- Holds ball, seats and stem of a welded-in DN32 valve: 40 bar of water, oil or nitrogen, or low-pressure steam at 150 °C. No rust.
- Datum: ball centre, x along the pipe, z up the stem.
- Ball 52 mm. Each end takes a 53.9 x 5 mm seat, a 57.9 x 1.5 mm gasket and a pipe end, its face at x = ±22.25 when tight. A 1 mm tongue squeezes the gasket to 1.25.
- Four M10 tie bolts at y, z = ±26; the body must swing out on one.
- Stem 17.9 mm, fitted from inside; its 23 mm collar and washer end at z = 29.5.
- Packing 23 mm across from z = 36.5; 25 mm disc springs from 48.4, loaded to 1,600 N.
- Gland yoke: underside at z = 51, 29.4 mm middle, 12.5 mm arms, 18 mm round ends, M8 studs at y = ±26 in 12.5 mm bosses that reach down to z = 46; enters from above.
- Drive: base at z = 58.5, four M6 on 50 mm, recess 35 x 3, up to 93 N m.
- 3,000 a year.

The brief asks for a rustproof pressure shell that carries a drive and opens for service. Investment casting in 304 gives barrel, neck, lugs and loop in one piece, with 1 to 1.25 mm of stock on joint faces, cavity and pad.

- **Barrel.** A 53 mm cavity runs right through, so the ball goes in from the end. At 60.5 mm outside, the wall carries 4 × 53 / (2 × 3.75) = 28 MPa. The rim round the gasket is thinner: 4 × 58 / (2 × 2.25) = 52 MPa.
- **Neck.** The stem bore is 18 mm, so pressure cannot drive the 23 mm collar out.
- **Pad.** A channel, 13.5 mm wide at the arms, is open through the pad, so the yoke drops in before the drive is fitted. The spigot is 34.9 mm across and 2.5 high. It leaves 0.5 mm free in the recess, so the flat faces meet first.
- **Loop.** Its 10.5 mm hole hangs the body on one tie bolt once the bolts in its way are drawn. The pipe ends' tongues still reach 1 mm into the body on each side, so it swings only after the nuts left on are slackened and the pipe ends spread by just over 2 mm in all. The pipework must give that much.

CAD program (FreeCAD, mm):

```python
"""Valve body."""

import math
import FreeCAD as App
import Part
from FreeCAD import Vector

CLEAR = {6: 6.6, 8: 9}
PLAY = 0.1  # comes off the shaft
LEAD, LEAD_ANGLE = 0.4, 30  # lead-ins for seals: wider by so much a side
WAX_STOCK = 1
BODY_L, BARREL_D, RIM_D, RIM_W = 45, 60.5, 62.5, 6.5
PANEL = (29, 15)
CAVITY_D = 53
SEAT_D = 54
SEAT_ROOM = 5.5
GASKET_D, GASKET_T, TONGUE_H = 58, 1.5, 1
DRAW = 0.25
TIE = 26
TIE_HOLE = 10.5
EAR_R = 9
LOOP_X, LOOP_T = -11.5, 3.5
NECK_D, PAD_Z, PAD_T, PAD_W = 28, 58.5, 6, 48
F05 = 50
RECESS_D = 35
SPIGOT_H = 2.5
LUG_Y, LUG_R, LUG_Z, LUG_T = 26, 9, 41, 3.5
YOKE_Z = 51
YOKE_W = 12.5
YOKE_D = 29.4
STEM_D = 18
TANG_Z = 19.8
COLLAR_D = 23
THRUST_Z = 28.5
THRUST_T = 1
COLLAR_ROOM_D, STEM_LEAD = COLLAR_D + 0.5, 0.5
BOX_D = 23
BOX_Z = 36.5
DISC_ROOM_D = 25.4
DISC_ROOM_Z = 46.8
X = Vector(1, 0, 0)
Z = Vector(0, 0, 1)


def flange_holes(circle):
    return [(a * circle / math.sqrt(8), b * circle / math.sqrt(8)) for a in (-1, 1) for b in (-1, 1)]


def turned(*outline):
    """A solid of revolution about z, from (radius, z) corners."""
    points = [Vector(r, 0, z) for r, z in outline]
    return Part.Face(Part.makePolygon(points + points[:1])).revolve(Vector(), Z, 360)


def ring(outside, inside, height, z=0):
    return turned((inside / 2, z), (outside / 2, z), (outside / 2, z + height), (inside / 2, z + height))


def post(d, height, z=0, y=0):
    return Part.makeCylinder(d / 2, height, Vector(0, y, z))


def block(length, width, height, z=0):
    """A box centred on the z axis, standing on z."""
    return Part.makeBox(length, width, height, Vector(-length / 2, -width / 2, z))


def upright_edges(shape):
    return [e for e in shape.Edges if e.BoundBox.XLength < 0.01 and e.BoundBox.YLength < 0.01]


def rounded_block(length, width, height, radius, z=0):
    shape = block(length, width, height, z)
    return shape.makeFillet(radius, upright_edges(shape))


def bore(shape, places, along, d, depth):
    return shape.cut([Part.makeCylinder(d / 2, depth, place, along) for place in places])


def lead_in(shape, places, along, d, wide=LEAD, angle=LEAD_ANGLE):
    height = 2 * wide / math.tan(math.radians(angle))
    return shape.cut([Part.makeCone(d / 2 + wide, d / 2 - wide, height, place, along) for place in places])


def yoke_outline(z, height, grow=0):
    outline = post(YOKE_D + 2 * grow, height, z).fuse([
        block(YOKE_W + 2 * grow, 2 * LUG_Y, height, z),
        post(2 * (LUG_R + grow), height, z, -LUG_Y),
        post(2 * (LUG_R + grow), height, z, LUG_Y),
    ]).removeSplitter()
    corners = [e for e in upright_edges(outline) if abs(abs(e.CenterOfMass.x) - YOKE_W / 2 - grow) < 0.01]
    return outline.makeFillet(2 - grow, corners)


def yoke_channel():
    """The room for the gland yoke, and the cored stuffing box under it."""
    z = LUG_Z + LUG_T
    sides = block(YOKE_W + 1, 4 * LUG_Y, PAD_Z, z).cut(post(NECK_D, PAD_Z, z))
    channel = yoke_outline(YOKE_Z - 1.5, PAD_Z, 0.5).fuse(sides)
    for d, z in ((DISC_ROOM_D, DISC_ROOM_Z), (BOX_D, BOX_Z), (STEM_D, TANG_Z)):
        channel = channel.fuse(post(d - 1.2 * WAX_STOCK, PAD_Z, z + 0.6 * WAX_STOCK))
    return channel.removeSplitter()


def gland_lugs():
    r = LUG_R + 0.2
    outline = Part.Wire([
        Part.LineSegment(Vector(r, -LUG_Y, LUG_Z), Vector(r, LUG_Y, LUG_Z)).toShape(),
        Part.Arc(Vector(r, LUG_Y, LUG_Z), Vector(0, LUG_Y + r, LUG_Z), Vector(-r, LUG_Y, LUG_Z)).toShape(),
        Part.LineSegment(Vector(-r, LUG_Y, LUG_Z), Vector(-r, -LUG_Y, LUG_Z)).toShape(),
        Part.Arc(Vector(-r, -LUG_Y, LUG_Z), Vector(0, -LUG_Y - r, LUG_Z), Vector(r, -LUG_Y, LUG_Z)).toShape(),
    ])
    lugs = Part.Face(outline).extrude(Z * LUG_T)
    return lugs.makeFillet(1, [e for e in lugs.Edges if e.BoundBox.ZLength < 0.01])


def swing_loop():
    def on_ear(angle):
        a = math.radians(angle)
        return Vector(LOOP_X, -TIE + EAR_R * math.cos(a), TIE + EAR_R * math.sin(a))

    top, bottom = on_ear(90), on_ear(225)
    inner_top = top + Vector(0, TIE, 0)
    inner_bottom = bottom + Vector(0, TIE, -TIE)
    outline = Part.Wire([
        Part.Arc(top, on_ear(157.5), bottom).toShape(),
        Part.LineSegment(bottom, inner_bottom).toShape(),
        Part.LineSegment(inner_bottom, inner_top).toShape(),
        Part.LineSegment(inner_top, top).toShape(),
    ])
    loop = Part.Face(outline).extrude(X * LOOP_T)
    return loop.makeFillet(1.2, [e for e in loop.Edges if e.BoundBox.XLength < 0.01])


def body_casting():
    half, step = BODY_L / 2 + WAX_STOCK, BODY_L / 2 - RIM_W
    outline = [(-half, 0), (half, 0), (half, RIM_D / 2), (step, RIM_D / 2), (step - 0.5, BARREL_D / 2),
               (0.5 - step, BARREL_D / 2), (-step, RIM_D / 2), (-half, RIM_D / 2), (-half, 0)]
    barrel = Part.Face(Part.makePolygon([Vector(x, y, 0) for x, y in outline])).revolve(Vector(), X, 360)
    body = barrel.fuse(post(NECK_D, LUG_Z)).removeSplitter()
    # where the neck meets the barrel
    body = body.makeFillet(0.7, [
        e for e in body.Edges
        if all(abs(math.hypot(v.Y, v.Z) - BARREL_D / 2) < 0.01 and abs(v.X) < NECK_D / 2 + 0.01 for v in e.Vertexes)
    ])
    # a rib left and right of the neck, along the pipe
    body = body.fuse(rounded_block(NECK_D + 5, 5, LUG_Z, 0.9)).removeSplitter()
    # cross head under the pad
    height = PAD_Z - LUG_Z
    head = post(NECK_D, height, LUG_Z).fuse([
        block(2 * LUG_R, 2 * LUG_Y - 6, height, LUG_Z),
        block(NECK_D + 10, 9, height, LUG_Z),
    ]).removeSplitter()
    head = head.makeFillet(1.2, upright_edges(head))
    body = body.fuse(head).removeSplitter()
    # lugs for the gland studs
    body = body.fuse(gland_lugs()).removeSplitter()
    body = body.fuse(rounded_block(PAD_W, PAD_W, PAD_T + WAX_STOCK, 6.5, PAD_Z - PAD_T)).removeSplitter()
    body = body.fuse(post(RECESS_D + 2 * WAX_STOCK, SPIGOT_H + WAX_STOCK, PAD_Z)).removeSplitter()
    body = body.cut(yoke_channel()).removeSplitter()
    # the loop on which the body swings out
    body = body.fuse(swing_loop()).removeSplitter()
    # name panel
    panel = rounded_block(PANEL[0], PANEL[1], 3, 1, RIM_D / 2 - 0.2 - 3).rotated(Vector(), X, 90)
    body = body.fuse(panel).removeSplitter()
    return bore(body, [Vector(-BODY_L, 0, 0)], X, CAVITY_D - 2 * WAX_STOCK, 2 * BODY_L).removeSplitter()


body = body_casting()
for way in (X, -X):
    face = way * (BODY_L / 2)
    facing = turned((0, 0), (RIM_D / 2 - 0.5, 0), (RIM_D / 2 + 0.5, -1), (RIM_D / 2 + 0.5, 2), (0, 2))
    facing.Placement = App.Placement(face - way * DRAW, App.Rotation(Z, way))
    body = body.cut(facing)
    for d, depth in ((CAVITY_D, BODY_L), (SEAT_D, SEAT_ROOM), (GASKET_D, GASKET_T + TONGUE_H)):
        body = bore(body, [face], -way, d, depth)
body = bore(body, [Vector(0, 0, PAD_Z + SPIGOT_H)], Z, PAD_W, WAX_STOCK)
body = body.cut(ring(2 * PAD_W, RECESS_D - PLAY, SPIGOT_H, PAD_Z)).removeSplitter()
for d, z in ((STEM_D, 0), (BOX_D, BOX_Z), (DISC_ROOM_D, DISC_ROOM_Z)):
    body = bore(body, [Vector(0, 0, z)], Z, d, PAD_Z)
body = lead_in(body, [Vector(0, 0, DISC_ROOM_Z)], -Z, BOX_D)
body = bore(body, [Vector(0, 0, 0)], Z, COLLAR_ROOM_D, THRUST_Z + THRUST_T)
body = lead_in(body, [Vector(0, 0, THRUST_Z + THRUST_T)], Z, STEM_D, STEM_LEAD)
body = bore(body, [Vector(x, y, PAD_Z) for x, y in flange_holes(F05)], -Z, CLEAR[6], PAD_T)
body = bore(body, [Vector(0, y, LUG_Z) for y in (-LUG_Y, LUG_Y)], Z, CLEAR[8], LUG_T)
body = bore(body, [Vector(LOOP_X, -TIE, TIE)], X, TIE_HOLE, LOOP_T)

result = body.removeSplitter()
Part.show(result)
```
